This is the pressure housing of a zoom camera that tilts, for 500 m; design it for 7.5 MPa from outside. Two bare stainless worm-drive bands strap it to a saddle of 47 mm radius and are retightened in service. Measure from its rear face. A cap enters there with an M88 × 1.5 thread up to 9 mm in, then two 2 mm O-rings for an 85 mm bore, in grooves that start 15 and 20 mm in. The lens ends at 226 mm. A collar of 83.5 mm steadies it in an 84 mm bore between 222 and 229 mm. In front sits a glass window, 90 mm across and 15 thick, sealed on its rim by a 2 mm O-ring and held by a ring nut, M100 × 1.5. The tilt motor is small, so save weight. 20 a year.

Steel bands would scratch through anodising, and bare aluminium under stainless steel corrodes in the sea. So the tube is 316, turned and passivated.

The length adds up to 244 mm: 226 to the lens's end, 3 mm of air and the 15 mm window pocket. The outside is 94 mm for the saddle and grows to 100 mm at the front thread. The window's O-ring lies in a groove of 93.1 mm in the pocket's wall.

A plain 84 mm bore would leave 5 mm of steel all along. Only the ends need it, for seals and the lens's collar. Between them I open the bore to 89 mm, with 8 mm ramps, which saves about 0.9 kg. The 2.5 mm wall then carries 7.5 × 47 / 2.5 = 141 MPa, under the 205 MPa yield. By the short-tube formula it would buckle near 24 MPa. Wall and seals are still to be tested under pressure.

The model, in build123d:

```python
"""Steel camera tube. z = 0 is its front face, at the window, and z points forward; the rear face lies at z = -244."""

import math
from build123d import *

CORD_GROOVE = 2.65
CAMERA_D = 94
CAMERA_BORE = 84
CAMERA_SEAL = 85
STEEL_L = 244
WINDOW_D = 90
WINDOW_T = 15
BEZEL_THREAD, CAP_THREAD = (100, 1.5, -20, 0), (88, 1.5, 2.5, 9)
WINDOW_GROOVE = (93.1, -9, CORD_GROOVE)
STEEL_RELIEF = (89, 32, 8)  # the steel tube's wall is thinned between its ends: bore, distance from each end, ramp


def edge_of(outline, inside=False):
    """A turned outline with its chamfers and radii drawn in: (diameter, z, radius of the arc that ends there, positive if it turns left)."""
    beyond = 1000 if inside else 0
    spots = [Vector(beyond, outline[0][1]), *(Vector(p[0] / 2, p[1]) for p in outline), Vector(beyond, outline[-1][1])]
    drawn = []
    for before, here, after, given in zip(spots, spots[1:], spots[2:], outline):
        if len(given) == 2:
            drawn.append((2 * here.X, here.Y, 0))
            continue
        into, out, size = (here - before).normalized(), (after - here).normalized(), given[2]
        back = size if size > 0 else -size * math.tan(math.radians(into.get_angle(out)) / 2)
        a, b = here - into * back, here + out * back
        drawn += [(2 * a.X, a.Y, 0), (2 * b.X, b.Y, 0 if size > 0 else math.copysign(size, into.cross(out).Z))]
    return drawn


def half_section(out, bore=None, grooves=(), inner_grooves=()):
    """The half section of a turned piece, to be revolved about Z."""
    bore = edge_of(bore, True) if bore else [(0, out[0][1], 0), (0, out[-1][1], 0)]
    out = edge_of(out)
    bore = [(0, out[0][1], 0)] * (bore[0][1] > out[0][1]) + bore + [(0, out[-1][1], 0)] * (bore[-1][1] < out[-1][1])
    with BuildSketch(Plane.XZ) as section:
        with BuildLine():
            for side in (out, bore, [out[0], bore[0]], [(*out[-1][:2], 0), (*bore[-1][:2], 0)]):
                for (d0, z0, _), (d1, z1, radius) in zip(side, side[1:]):
                    if radius:
                        RadiusArc((d0 / 2, z0), (d1 / 2, z1), -radius)
                    else:
                        Line((d0 / 2, z0), (d1 / 2, z1))
        make_face()
        for floor, z, width in grooves:
            with Locations((floor / 2, z)):
                Rectangle(20, width, align=(Align.MIN, Align.MIN), mode=Mode.SUBTRACT)
        for floor, z, width in inner_grooves:
            with Locations((0, z)):
                Rectangle(floor / 2, width, align=(Align.MIN, Align.MIN), mode=Mode.SUBTRACT)
    return section.sketch


def turned(*outlines):
    with BuildPart() as piece:
        revolve(half_section(*outlines), Axis.Z)
    return piece.part


def camera_tube(length, relief=None):
    """Outline, bore and inner grooves."""
    out = [(CAMERA_D, -length, 0.5), (CAMERA_D, BEZEL_THREAD[2] - 3), (BEZEL_THREAD[0], BEZEL_THREAD[2]), (BEZEL_THREAD[0], 0, 1)]
    thinned = [(CAMERA_BORE, relief[1] - length), (relief[0], sum(relief[1:]) - length), (relief[0], -sum(relief[1:])), (CAMERA_BORE, -relief[1])] if relief else []
    bore = [(CAP_THREAD[0], -length), (CAP_THREAD[0], 12 - length), (CAMERA_SEAL + 1.5, 12 - length), (CAMERA_SEAL, 14.4 - length), (CAMERA_SEAL, 26 - length), (CAMERA_BORE, 27 - length),
            *thinned, (CAMERA_BORE, -WINDOW_T), (WINDOW_D, -WINDOW_T), (WINDOW_D, 0, 0.7)]
    return out, bore, (), [(CAP_THREAD[0] + 0.5, 9.5 - length, 2.5), WINDOW_GROOVE]


result = turned(*camera_tube(STEEL_L, STEEL_RELIEF))
```
